Two wrist cables leave the end of a robot's hollow forearm shaft and are coupled there, so that the wrist can be taken off. The couplings must not rattle about as the arm works.

Datum: front face of the nut on that shaft.

- Shaft: M40 x 1.5, standing 10 mm out of the nut, bore 25. The cables leave it 5 mm either side of centre.
- Couplings: two, Ø17.5 x 60, side by side, each 10.75 mm off centre. A round rubber plate, Ø50.8 x 6, grips both just behind mid-length, with its front face at their middle, and has to be held at its rim.
- Cables need at least 35 mm between shaft end and couplings to spread.
- The wrist's hollow spigot, bore Ø64, slides over everything from the front and must not touch.
- The neck, which takes that spigot, stands round the carrier: bore Ø84, reaching 91 mm forward of the datum.
- Turns with the forearm at up to 50 rpm, back and forth.
- 300 a year.

The shaft already offers a thread, so the carrier is a sleeve that screws onto it and locks against the nut. Its front rim lies 11 mm deep in the neck with 15 mm round it, where no spanner gets a hold on a smooth sleeve. Only finger-tight, it could work loose as the forearm turns back and forth. So the front rim has two slots opposite each other, 6 mm wide and 5 mm deep, for a tubular key that passes over the cables. One pass of a 6 mm cutter mills both. The sleeve is tightened to 20 N m before the rubber plate goes in, as the slots reach down beside the plate. No extra holes weaken the shaft. I turn it from 6061 tube. Its bore has to be under Ø38.4 for the thread, so over 40% of the metal is still turned away, but from solid bar it would be 70%.

It is 80 mm long. The rubber plate sits at 73 mm, which puts the couplings' rear ends at 49 mm and gives the cables 39 mm to spread. The plate is pressed into a Ø50 mouth, 0.4 mm a side under its own size, against a shoulder. Rubber and friction hold it, so plugs and plate pull out together by hand.

Inside, a Ø45 bore leaves 3 mm round the pair of couplings. The outside is Ø54, 5 mm clear of the wrist's spigot all round, so a fitter can slide the wrist on without seeing it. The wall is 4.5 mm, thinning to 2 mm at the mouth, and carries only the two couplings. The key's 20 N m puts 385 N on each slot, or about 40 MPa, which 6061 bears easily.

CAD program (CadQuery, mm):

```python
"""Plug carrier. z runs forward along the shaft; the front face of the nut, the brief's datum, is at z = 144."""

import cadquery as cq

LEAD, LEAD_1 = 0.5, 1.0  # chamfers
SHAFT_END = 154
NECK_NUT = (40, 62, 12)
HOLDER_T = 6
PLUG_CARRIER = dict(r=27, room_r=22.5, mouth_r=25, shoulder=217)  # the fork's spigot slides over it with 5 to spare all round
NECK_WEB = 132
KEY_SLOTS = (6, 5)  # width and depth, in the front rim: a tubular key locks the carrier against the nut by them

NUT_R = NECK_NUT[0] / 2


def plug_carrier_profile(thread_r=NUT_R, r=27, room_r=22.5, mouth_r=25, shoulder=217):
    """It is screwed on the end of the roll shaft, against the neck nut."""
    foot, top = NECK_WEB + NECK_NUT[2], shoulder + HOLDER_T + 1
    return [
        (thread_r, foot),
        (r - LEAD, foot),
        (r, foot + LEAD),
        (r, top - LEAD),
        (r - LEAD, top),
        (mouth_r + LEAD_1, top),
        (mouth_r, top - LEAD_1),
        (mouth_r, shoulder),
        (room_r, shoulder),
        (room_r, SHAFT_END),
        (thread_r, SHAFT_END),
    ]


profile = plug_carrier_profile(**PLUG_CARRIER)

piece = cq.Workplane("XZ").polyline(profile).close().revolve(360, (0, 0), (0, 1))

# one cut across the rim makes both slots
slots = (
    cq.Workplane("XY")
    .box(2 * PLUG_CARRIER["r"] + 2, KEY_SLOTS[0], 2 * KEY_SLOTS[1])
    .translate((0, 0, PLUG_CARRIER["shoulder"] + HOLDER_T + 1))
)

result = piece.cut(slots)
```
